- Supports a curved steel band that steadies the wall of a hanging drum, and joins it to a tube behind.
- Datum: the drum's vertical axis; x toward the tube.
- Band: 300 mm outside radius, 70 mm high, 6 mm thick, spanning 42° each side of x.
- Tube: 50 mm diameter, wall 8 mm, level along x at the band's mid-height, starting at x = 406.
- A clamping collar on the tube leaves free room up to x = 580.
- Push: 1.4 kN toward the tube. A dented drum may touch at one end of the band only.
- Knocks from drums are normal.
- 30 needed each year.

The band is thin and wide, so it needs backing along nearly its whole arc. I give it one level web of 8 mm S355 plate, whose inner edge is an arc of 300 mm radius over 40° each side. The band overhangs it by 2° at each end, which leaves a place to end the weld.

Behind, the web narrows to the tube. A slot 50.5 mm wide and 80 mm deep takes the tube's end, so four long seams along it carry the push, with no butt joint at the tube's mouth. A 50 mm slot would have no play on the 50 mm tube, and a tube 0.2 mm over size wouldn't go in. At 50.5 mm it does, even if the slot is cut 0.2 mm narrow, and the seams easily bridge the play.

If the drum touches only at one end, 193 mm to the side, the web bends in its own plane. Beside the tube it is about 190 mm deep, and 1,400 × 168 / (8 × 190² / 6) is only about 5 MPa. Stress doesn't set the thickness, then. I match the tube's 8 mm wall, so both sides of the seams heat alike. Laser cutting holds the arc to the band.

The model, in CadQuery:

```python
"""Cradle web."""

import math
import cadquery as cq

DRUM_R, DRUM_X = 286, -86  # a 200 litre steel drum, 572 across
STEM_D = 50
STEM_SLOT = STEM_D + 0.5  # lets in a tube that is a little over size
STEM_FROM = 320
CRADLE_ARC = 42
CRADLE_WEB_T = 8
CRADLE_BAND_T = 6
CRADLE_PAD_T = 8


def polar(r, angle):
    return r * math.cos(math.radians(angle)), r * math.sin(math.radians(angle))


def make_cradle_web():
    """About the drum's axis."""
    r, root, neck = DRUM_R + CRADLE_PAD_T + CRADLE_BAND_T, STEM_FROM - DRUM_X, STEM_FROM - DRUM_X + 80
    wing = [polar(r, CRADLE_ARC - 2), polar(r + 45, CRADLE_ARC - 2), (root - 40, 150), (neck, 48), (neck, STEM_SLOT / 2), (root, STEM_SLOT / 2)]
    return (
        cq.Workplane("XY")
        .polyline(wing + [(x, -y) for x, y in wing[::-1]])
        .threePointArc((r, 0), wing[0])
        .close()
        .extrude(CRADLE_WEB_T)
    )


result = make_cradle_web()
```
